- **Job:** shield a camera lens from stray light, and form the back of the track in which a sliding lens cover runs.
- **Datum:** lens axis; depths count back from the camera's front face.
- **Cover:** 1.3 mm thick, at depth 1.5 to 2.8. Its shield sweeps from -29.5 to +10 mm sideways and 8 mm above and below the axis.
- **Front shell:** two 1.2 mm pins rise 2.2 mm from shoulders at depth 2.9, at (-27.5, -11) and (+12.6, +6).
- **Light:** must reach a 4.6 mm stop at depth 20.6 from 20 degrees to each side and 14.5 degrees up and down.
- **Keep clear:** a vane sliding at depth 18.8; spring pins at (+6.1, -10.9) and (+14.1, -10.9), which reach depth 3.5 before staking and 2.8 after, with heads 1.9 mm across.
- **Room:** -29.8 to +17 mm sideways, -14.4 to +10.1 mm in height.
- 200,000 a year.

Two jobs, one moulding: a flat plate backs the cover and a funnel behind it shades the lens. I mould it in black ABS, with the core forming the funnel.

The plate is 1.1 mm thick and starts at depth 2.9, which leaves the cover 0.1 mm behind it. It spans the shield's whole sweep. One lower corner is cut away for the spring pins.

The funnel opens 18.8 x 14.8 mm and narrows at 14 degrees to about 11.5 x 7.5 mm at depth 17.5, 1.3 mm short of the vane. The light needs about 6.9 x 6.2 mm there, so the narrow end stays out of the picture. The taper also lets the part leave the core.

One pin gets a round 1.3 mm hole and the far one a slot 1.9 mm long, so an error in pin spacing can't bow the plate. Both pins are staked over.

CAD program (FreeCAD, mm):

```python
"""Lens hood.

X runs to the right as seen from the front, Y back from the camera's front face, Z up. The lens axis is at X 70, Z 17."""

import math

import FreeCAD as App
import Part
from FreeCAD import Vector

STUD_HOLE = 1.3
AXIS_X = 70
AXIS_Z = 17
COVER_X = (40.5, 62)
HOOD_Y = 2.9
HOOD_STUDS = [(42.5, 6), (82.6, 23)]


def outline(x, y, z, r):
    """A rectangle with rounded corners, square to Y."""
    corners = [
        (x[1] - r, z[1] - r, 0),
        (x[0] + r, z[1] - r, 90),
        (x[0] + r, z[0] + r, 180),
        (x[1] - r, z[0] + r, 270),
    ]
    arcs = []
    for cx, cz, start in corners:
        angles = [math.radians(start + a) for a in (0, 45, 90)]
        points = [Vector(cx + r * math.cos(a), y, cz + r * math.sin(a)) for a in angles]
        arcs.append(Part.Arc(*points))
    edges = []
    for arc, following in zip(arcs, arcs[1:] + arcs[:1]):
        edges.append(arc.toShape())
        edges.append(Part.LineSegment(arc.EndPoint, following.StartPoint).toShape())
    return Part.Wire(edges)


def pad(x, y, z, r, draft=0):
    """A block between limits with rounded corners, which narrows towards +Y by the draft."""
    inset = (y[1] - y[0]) * math.tan(math.radians(draft))
    start = outline(x, y[0], z, r)
    end = outline(
        (x[0] + inset, x[1] - inset), y[1], (z[0] + inset, z[1] - inset), r - inset
    )
    return Part.makeLoft([start, end], True, True)


def about(middle, size):
    return middle - size / 2, middle + size / 2


plate = pad((COVER_X[0], 84.8), (HOOD_Y, 4), (3.8, 27), 1)
hood = pad(about(AXIS_X, 20.6), (4, 17.5), about(AXIS_Z, 16.6), 5.5, 14)
opening = pad(about(AXIS_X, 18.8), (HOOD_Y, 17.5), about(AXIS_Z, 14.8), 4.6, 14)

# clears the spring pins
notch = Part.makeBox(12, 4 - HOOD_Y, 7.6, Vector(74, HOOD_Y, 0))

stud_hole = Part.makeCylinder(
    STUD_HOLE / 2, 4, Vector(HOOD_STUDS[1][0], 5.5, HOOD_STUDS[1][1]), Vector(0, -1, 0)
)

# the far stud has a slot
slot = pad(
    about(HOOD_STUDS[0][0], STUD_HOLE + 0.6),
    (HOOD_Y, 4),
    about(HOOD_STUDS[0][1], STUD_HOLE + 0.1),
    0.6,
)

result = plate.fuse(hood).cut(opening).cut(notch).cut(stud_hole).cut(slot)
Part.show(result)
```
